This part closes the air chamber of a robot collision sensor and sits between it and the robot's adapter. Heights run from the joint with the housing, positive into the chamber.

- Housing: 65 mm round; pilot 46 mm, 2.7 deep; chamber 43.3 mm beyond it. An O-ring lies in a gland of 50 mm outer diameter, open inwards, and needs backing.
- On a 57 mm circle: robot bolts M3 at 45° + 60°k; M3 x 6 cap screws into the housing at 18° + 60°k, heads below the robot face; a 2.5 x 6 dowel at 0°, half in each part; adapter dowels of 3 mm, 2.5 proud, at 120° and 300°.
- A disc, 43 mm across its rim and 38 mm across its back, rests at +2 and must stop after 3.3 mm.
- A spring, 11 mm outside and 8.2 inside, reaches up to +9 and must be 12.5 long there.
- The spring's seat has a 4 mm bore, open at +0.5 and closed at +8, and moves down 3.3; guide it loosely.
- Pressure 6.2 bar. At most 6 mm thick below the joint.
- 600 a year.

Pressure acts on at most the 50 mm gland: 0.62 MPa × 1963 mm² = 1217 N, or about 200 N for each of six screws. A 5 mm flange of 7075-T6 carries that and still hides the 3 mm screw heads in 3.2 mm counterbores.

The disc has to stop at -1.3, so the floor lies there, 3.7 mm thick. The spring needs its foot at -3.5, which puts it in a 12 mm well with 1.5 mm of metal left, backed by the adapter.

A 3.5 mm post in the middle guides the spring's seat with 0.25 mm of radial play. It ends at +4, below the +4.7 that the bore's end reaches at full travel.

The spigot is 45.9 mm across and 2.5 mm high. It centres the cover, backs the O-ring and stays 0.2 mm short of the pilot's floor, so the flange closes first. The part is turned on both sides, its holes, well and post are milled, and it is hard anodised. The dowel holes are reamed after that, so that no oxide narrows them.

The two holes for the adapter's dowels are reamed to 3.03 mm. ISO 8734 pins are 3.002 to 3.008 mm thick, so a plain 3.00 mm hole would jam on them by up to 0.008 mm; at 3.03 mm the cover slips on with 0.022 to 0.028 mm of play.

The part in build123d (millimetres):

```python
"""Cover. z = 0 is the robot face, and the joint with the housing lies at z = 5."""

import math
from build123d import *

BODY_D = 65
COVER_T = 5
EDGE = 0.6  # chamfer on the body's outer edges
LEAD = 0.3  # lead-in on bores and spigots
BREAK = 0.2  # on the rim's edge at the joint
BOLT_CIRCLE = 57
BOLTS, BOLT_ANGLE = 6, 45
BOLT_HOLE = 3.4
MARK_ANGLE = 300  # one adapter dowel; the other lies opposite
BORE_D = 43.3
SEAL_Z = 7  # upper face of the disc at rest, from the joint
PILOT_D = 46
TRAVEL = 3.3  # axial compliance
COVER_SCREWS, COVER_SCREW_ANGLE = 6, 18
COVER_CBORE, COVER_CBORE_DEPTH = 5.8, 3.2
SPIGOT_H, SPIGOT_PLAY = 2.5, 0.1
COVER_DOWEL_D, COVER_DOWEL_L, COVER_DOWEL_ANGLE = 2.5, 6, 0  # clocks the cover
ROBOT_DOWEL_D, ROBOT_DOWEL_DEPTH = 3, 3  # for the adapter's ISO 8734 dowels
DOWEL_PRESS, DOWEL_SLIP = -0.02, 0.03  # reamer sizes: the cover's own dowel is pressed in, the adapter's slip in
REAM_SHORT = 0.6  # a blind hole is drilled so much deeper than it is reamed
POST_D, POST_TOP = 3.5, 9  # guides the spring seat so loosely that side loads reach the disc's rim first
WELL_D, WELL_Z = 12, 1.5  # holds the spring
DISC_T = 5
BODY_R = BODY_D / 2
CENTRE_Z = COVER_T + SEAL_Z  # the same face, from the robot face
STOP_Z = CENTRE_Z - DISC_T - TRAVEL  # the cover's floor


def polar(r, angle):
    return r * math.cos(math.radians(angle)), r * math.sin(math.radians(angle))


def half_section(points):
    """A turned part's half section from (radius, height) corners."""
    with BuildSketch(Plane.XZ) as section:
        Polygon(*points, align=None)
    return section.sketch


spigot_r, top = (PILOT_D - SPIGOT_PLAY) / 2, COVER_T + SPIGOT_H
with BuildPart() as cover:
    revolve(half_section([
        (0, 0), (BODY_R - EDGE, 0), (BODY_R, EDGE), (BODY_R, COVER_T - BREAK), (BODY_R - BREAK, COVER_T), (spigot_r, COVER_T),
        (spigot_r, top - LEAD), (spigot_r - LEAD, top), (BORE_D / 2, top), (BORE_D / 2, STOP_Z), (WELL_D / 2, STOP_Z), (WELL_D / 2, WELL_Z),
        (POST_D / 2, WELL_Z), (POST_D / 2, POST_TOP - LEAD), (POST_D / 2 - LEAD, POST_TOP), (0, POST_TOP)]), Axis.Z)
    with PolarLocations(BOLT_CIRCLE / 2, BOLTS, BOLT_ANGLE):
        Hole(BOLT_HOLE / 2)
    with PolarLocations(BOLT_CIRCLE / 2, COVER_SCREWS, COVER_SCREW_ANGLE), Locations(Rot(180, 0, 0)):
        CounterBoreHole(BOLT_HOLE / 2, COVER_CBORE / 2, COVER_CBORE_DEPTH)
    with PolarLocations(BOLT_CIRCLE / 2, 2, MARK_ANGLE), Locations(Rot(180, 0, 0)):
        CounterSinkHole((ROBOT_DOWEL_D + DOWEL_SLIP) / 2, ROBOT_DOWEL_D / 2 + LEAD, ROBOT_DOWEL_DEPTH + REAM_SHORT, 90)
    with Locations((*polar(BOLT_CIRCLE / 2, COVER_DOWEL_ANGLE), COVER_T)):
        CounterSinkHole((COVER_DOWEL_D + DOWEL_PRESS) / 2, COVER_DOWEL_D / 2 + LEAD, COVER_DOWEL_L / 2 + REAM_SHORT, 90)

result = cover.part
```
